- Holds the nozzle end of a sealant cartridge against the plunger's thrust.
- Datum: the cup's outer front face, on the plunger's axis; distances run back toward the handle.
- Cartridge: 49 mm outside, flat shoulder, nozzle on a 14.7 mm thread. The user passes the nozzle through at a slant, then swings the cartridge into line.
- Two steel straps, 12 mm wide, lie opposite each other with inner faces 54 mm apart. Their tips turn in 5 mm over the front face. Each is joined to the cup 7.8 mm behind the datum.
- A 40 mm plunger disc must stop against the cup when no cartridge is in.
- Thrust: 1000 N at proof load, half to each strap.
- Outdoor use, wiped with solvent.
- Quantity: 300,000 a year.

A shallow round cup is natural work for a drawing press: blank, draw, trim, then pierce, so that the draw can't pull the hole out of round. The material is S355 sheet, 1.2 mm thick. Bare, it would rust outdoors, so it gets a baked polyester powder paint, which stands a quick wipe with white spirit. The paint goes on after the cup is joined to the straps, since it would keep a weld's current out.

With 54 mm outside, the bore is 51.6 mm and gives the cartridge 2.6 mm of clearance, enough to swing it in. The cup is 13.5 mm deep overall, which leaves 5.7 mm of wall behind each joint's centre. The inside corner radius is 2.4 mm, twice the thickness, so the sheet draws without tearing.

The opening is 36 mm. That gives a slanted nozzle ample room, yet the 40 mm disc still lands on the floor all round. The remaining floor carries the cartridge's shoulder and bears on the strap tips. If each joint is a 4 mm weld and carries its 500 N alone, it sees 500 / 12.6 = 40 MPa in shear.

The model, in FreeCAD:

```python
"""Front cup.

z runs back toward the handle from the floor's inner face; the brief's datum, the outer front face, is at z = -CUP_T.
"""

import FreeCAD as App
import Part
from FreeCAD import Vector

CUP_D, CUP_T, CUP_DEPTH, CUP_R, CUP_HOLE = 54, 1.2, 13.5, 2.4, 36


def cup_form(grow, depth):
    """The cup's inside (grow 0) or outside (grow CUP_T), open toward +z."""
    radius = CUP_D / 2 - CUP_T + grow
    form = Part.makeCylinder(radius, depth + grow, Vector(0, 0, -grow))
    bottom_edge = min(form.Edges, key=lambda e: e.CenterOfMass.z)
    return form.makeFillet(CUP_R + grow, [bottom_edge])


hole = Part.makeCylinder(CUP_HOLE / 2, 3 * CUP_T, Vector(0, 0, -2 * CUP_T))
cup = cup_form(CUP_T, CUP_DEPTH - CUP_T).cut(cup_form(0, CUP_DEPTH)).cut(hole)

result = cup
Part.show(result)
```
